This part holds the tool bearing in a robot's wrist and carries the seal in front of it. Take the tool axis and the barrel's front face as datum. The bearing's outer ring lies flush with the face and spans 74.5 to 90 mm diameter; a shim behind it, picked by measurement, makes sure that the retainer grips it. The seal is 70 x 85 x 8 mm. A turning flange, 92 mm across, starts 14 mm ahead. Seven M4 threads lie on a 101 mm circle at 45° steps, the eighth place being left free for a gearhead whose axis is 55 mm aside; its 35.5 mm opening must be covered, and three long M4 screws on a 44 mm circle pass through to it, one at the point farthest from the tool axis and one 90° to each side of that. A 4 mm gauge blade marks zero at 157.5° from the gearhead. Emergency stops tilt the bearing with up to 80 N m. 400 a year.

There are 14 mm between barrel and flange. The retainer takes 12 and leaves 2 mm of running clearance, so every screw head has to be sunk: 5 mm deep on the seven, 6 mm on the gearhead's three.

Its inner lip is 77 mm wide. It presses on the bearing's outer ring only, and clears the inner edge of that ring by 1.25 mm. The seal sits in front in an 85 mm seat, 8 mm deep, with 4 mm of metal behind it.

The outline joins a 56 mm radius round the tool axis to a 30 mm radius round the gearhead, so one piece closes both openings. At 80 N m the most loaded screw sees about 4 x 80 / (7 x 0.101) = 450 N, which is small for an M4.

It is milled from 6061-T6 plate, with the seal's seat bored to size, and anodised black. A notch 2.5 mm deep takes the gauge blade.

The model, in build123d:

```python
"""Bearing retainer. x runs forward along the tool axis, the barrel's front face lies at x = 178, and the gearhead lies toward +y."""

import math
from dataclasses import dataclass, replace
from types import SimpleNamespace as Sizes
from build123d import *

WAYS = {"+X": Vector(1, 0, 0), "-X": Vector(-1, 0, 0), "+Y": Vector(0, 1, 0), "-Y": Vector(0, -1, 0), "+Z": Vector(0, 0, 1), "-Z": Vector(0, 0, -1)}
PITCH = {3: 0.5, 4: 0.7, 5: 0.8, 6: 1, 8: 1.25, 10: 1.5, 12: 1.75, 16: 2}  # ISO 261 coarse
CLEAR = {3: 3.4, 4: 4.5, 5: 5.5, 6: 6.6, 8: 9, 10: 11, 16: 18}  # ISO 273
LEAD_IN = 0.5
DRILL_POINT = 140
CENTRE = (0, 0)


def spot(way, level, point=CENTRE):
    """The point of a face that lies square to this way at this level."""
    xyz = list(point[:2])
    xyz.insert("XYZ".index(way[-1]), level)
    return Vector(*xyz)


def sense(way):
    return 1 if way[0] == "+" else -1


def back(way):
    return "+-"[way[0] == "+"] + way[1]


def facing(way, level, point=CENTRE):
    """The place at that point whose z runs along the way."""
    return Location(Plane(spot(way, level, point), x_dir=spot(way, 0, (1, 0)), z_dir=WAYS[way]))


def polar(radius, angle, centre=CENTRE):
    return centre[0] + radius * math.cos(math.radians(angle)), centre[1] + radius * math.sin(math.radians(angle))


def grown(outline, by):
    return [(a, b, r + by) for a, b, r in outline]


@dataclass(frozen=True)
class Holes:
    """Like holes in one face; way points out of their mouths. kind: drill, tap, ream (H7), seat (H7, flat floor) or pocket."""
    way: str
    level: float
    points: list
    d: float
    depth: float
    kind: str = "drill"
    through: bool = False
    fine: float = 0
    turn: float = 0  # of the whole pattern, about z

    @property
    def pitch(self):
        return self.fine or PITCH[self.d]

    @property
    def drill(self):
        return round(self.d - self.pitch + 0.01, 1) if self.kind == "tap" else self.d - (0.25 if self.d > 5 else 0.1) * (self.kind == "ream")

    @property
    def drilled(self):
        """Depth of the drill's full diameter."""
        return self.depth + (0 if self.through else 2.5 * self.pitch if self.kind == "tap" else 1.5 * (self.kind == "ream"))

    @property
    def floor(self):
        return self.level - sense(self.way) * self.depth

    def places(self, lift=0):
        return [Rot(0, 0, self.turn) * facing(self.way, self.level + sense(self.way) * lift, p) for p in self.points]

    def cleared(self, grip):
        """The clearance holes of the piece that these threads hold down."""
        return Holes(self.way, self.level + sense(self.way) * grip, self.points, CLEAR[self.d], grip, through=True)

    def mating(self):
        return replace(self, way=back(self.way))

    def from_behind(self):
        return replace(self, way=back(self.way), level=self.floor)

    def below(self, d, depth, kind="pocket", through=False):
        return Holes(self.way, self.floor, self.points, d, depth, kind, through)


NOTCH = Sizes(width=4, depth=2.5)


def zero_notch(way, level, centre, angle, outer, inner, depth=NOTCH.depth):
    """A radial notch in a face. Each joint has one on both sides; a gauge blade enters both only when the axis stands at zero."""
    return Sizes(way=way, level=level, depth=depth, floor=level - sense(way) * depth, run=[polar(r, angle, centre) for r in (outer, inner)])


@dataclass(frozen=True)
class Stage:
    """A spur pair, 20 degrees; the pinion's teeth are shifted out and the wheel's in, and each is thinned by half the backlash. start: where the wheel begins along the train."""
    module: float
    pinion: int
    wheel: int
    start: float
    width: float
    backlash: float
    shift: float = 0.3

    @property
    def centres(self):
        return self.module * (self.pinion + self.wheel) / 2

    @property
    def end(self):
        return self.start + self.width

    def teeth(self, which):
        count, shift = (self.pinion, self.shift) if which == "pinion" else (self.wheel, -self.shift)
        return Sizes(module=self.module, count=count, shift=shift, thinned=self.backlash / 2, tip=self.module * (count + 2 + 2 * shift))


TWIST_BEARING = Sizes(bore=60, d=90, width=13, track=74, level=165)
SEALS = {"Swivel seal": (160, 190, 15), "Cable tube seal": (70, 90, 10), "Shoulder seal": (120, 150, 12), "Shoulder tail seal": (45, 62, 8),
         "Elbow seal": (80, 100, 10), "Elbow tail seal": (30, 47, 7), "Roll seal": (75, 95, 10), "Roll tail seal": (55, 72, 8),
         "Twist seal": (70, 85, 8), "Twist tail seal": (50, 60, 7)}
BARREL = Sizes(r=56, rear=138, front=TWIST_BEARING.level + TWIST_BEARING.width)
TWIST_STAGE = Stage(1, 30, 80, 151, 10, 0.05, shift=0)  # behind a planetary gearhead: 53 to 1 in all
TWIST_MOTOR = (TWIST_STAGE.centres, 0)
GEARHEAD = Sizes(d=50, length=45, pilot=35, circle=44, shaft=12, out=22, ratio=20, level=140)
GEARHEAD_THREADS = Holes("+X", GEARHEAD.level, [polar(GEARHEAD.circle / 2, a, TWIST_MOTOR) for a in (-90, 0, 90)], 4, 8, "tap", True)
RETAINER = Sizes(outline=[(0, 0, BARREL.r), (*TWIST_MOTOR, 30)], thick=12, grip=7, lip=77)
RETAINER_THREADS = Holes("+X", BARREL.front, [polar(50.5, 45 * k) for k in range(1, 8)], 4, 10, "tap")
TWIST_SEAL_SEAT = Holes("+X", BARREL.front + RETAINER.thick, [CENTRE], *SEALS["Twist seal"][1:], "seat")
TWIST_MARK = 157.5
RETAINER_NOTCH = zero_notch("+X", TWIST_SEAL_SEAT.level, CENTRE, TWIST_MARK, 60, 46)


def band(outline):
    """The arcs (a, b, radius, from, to) of a band round the circles, counter-clockwise."""
    turns = set()
    for a, b, r in outline:
        for c, d, s in outline:
            if math.hypot(c - a, d - b) > abs(r - s):
                turns.add(round(math.degrees(math.atan2(d - b, c - a) - math.acos((r - s) / math.hypot(c - a, d - b))) % 360, 9) % 360)
    turns, arcs = sorted(turns) or [0], []
    for start, end in zip(turns, turns[1:] + [turns[0] + 360]):
        u, v = polar(1, (start + end) / 2)
        outermost = max(outline, key=lambda c: c[0] * u + c[1] * v + c[2])
        if arcs and arcs[-1][:3] == outermost:
            start = arcs.pop()[3]
        arcs.append((*outermost, start, end))
    if len(arcs) > 1 and arcs[0][:3] == arcs[-1][:3]:
        arcs[0] = (*arcs[0][:3], arcs.pop()[3] - 360, arcs[0][4])
    first = min(range(len(arcs)), key=lambda k: outline.index(arcs[k][:3]))
    return arcs[first:] + arcs[:first]


def sketch(axis, level, outline):
    """The outline as a face square to the axis."""
    arcs = band(outline)
    if len(arcs) == 1:
        return Face(Wire.make_circle(arcs[0][2], Plane(facing("+" + axis, level, arcs[0]))))
    points = [[spot(axis, level, polar(r, t, (a, b))) for t in (start, (start + end) / 2, end)] for a, b, r, start, end in arcs]
    return Face(Wire([e for p, q in zip(points, points[1:] + points[:1]) for e in (Edge.make_three_point_arc(*p), Edge.make_line(p[2], q[0]))]))


def tiers(axis, *levels):
    """A ruled loft through (level, outline)."""
    return Solid.make_loft([sketch(axis, *level).outer_wire() for level in levels], ruled=True)


def prism(axis, outline, start, end, edge=0, draft=0):
    """The outline drawn out from start to end, where it is smaller by the draft and has its edge rounded."""
    if draft:
        solid = tiers(axis, (start, outline), (end, grown(outline, -abs(end - start) * math.tan(math.radians(draft)))))
    else:
        solid = Solid.extrude(sketch(axis, start, outline), spot(axis, end - start))
    return solid.fillet(edge, edges_at(solid, axis, end)) if edge else solid


def edges_at(shape, axis, level):
    k = "XYZ".index(axis)
    return [e for e in shape.edges() if all(abs(tuple(e @ t)[k] - level) < 1e-4 for t in (0, 0.3, 0.6))]


def half_section(points):
    """A face through (radius, z), to be revolved about z."""
    return Face(Wire.make_polygon([(r, 0, z) for r, z in points]))


def spun(points):
    return Solid.revolve(half_section(points), 360, Axis.Z)


def cut(*shapes):
    add(list(shapes), mode=Mode.SUBTRACT)


def drill(*patterns):
    """Cuts these holes into the part that is being built."""
    for h in patterns:
        r, core = h.d / 2, h.drill / 2
        mouth = [(r + LEAD_IN, 0), (r, -LEAD_IN)] if h.kind in ("seat", "ream") else [(r, 0)]
        if h.through or h.kind in ("seat", "pocket"):
            end = [(0, -h.depth)]
        else:
            end = [(core, -h.depth), (core, -h.drilled)] * (h.kind != "drill") + [(0, -h.drilled - core / math.tan(math.radians(DRILL_POINT / 2)))]
        tool = spun([(0, 0), *mouth, (r, -h.depth), *end])
        cut(*(place * tool for place in h.places()))


def notch(*notches):
    cut(*(prism(n.way[1], [(*p, NOTCH.width / 2) for p in n.run], n.level + sense(n.way), n.floor) for n in notches))


def spot_faces(holes, d, depth):
    """Counterbores that end on the mouths of these holes."""
    return Holes(holes.way, holes.level + sense(holes.way) * depth, holes.points, d, depth, "pocket")


GEARHEAD_HOLES = GEARHEAD_THREADS.cleared(BARREL.front + RETAINER.grip - 1 - GEARHEAD.level)
RETAINER_HOLES = [RETAINER_THREADS.cleared(RETAINER.grip), replace(GEARHEAD_HOLES, depth=RETAINER.grip - 1)]
RETAINER_SINKS = [spot_faces(h, 8, TWIST_SEAL_SEAT.level - h.level) for h in RETAINER_HOLES]
RETAINER_LIP = TWIST_SEAL_SEAT.below(RETAINER.lip, TWIST_SEAL_SEAT.floor - BARREL.front, through=True)

with BuildPart() as retainer:
    extrude(sketch("X", BARREL.front, RETAINER.outline), RETAINER.thick, dir=(1, 0, 0))
    drill(TWIST_SEAL_SEAT, RETAINER_LIP, *RETAINER_HOLES, *RETAINER_SINKS)
    notch(RETAINER_NOTCH)

result = retainer.part
```
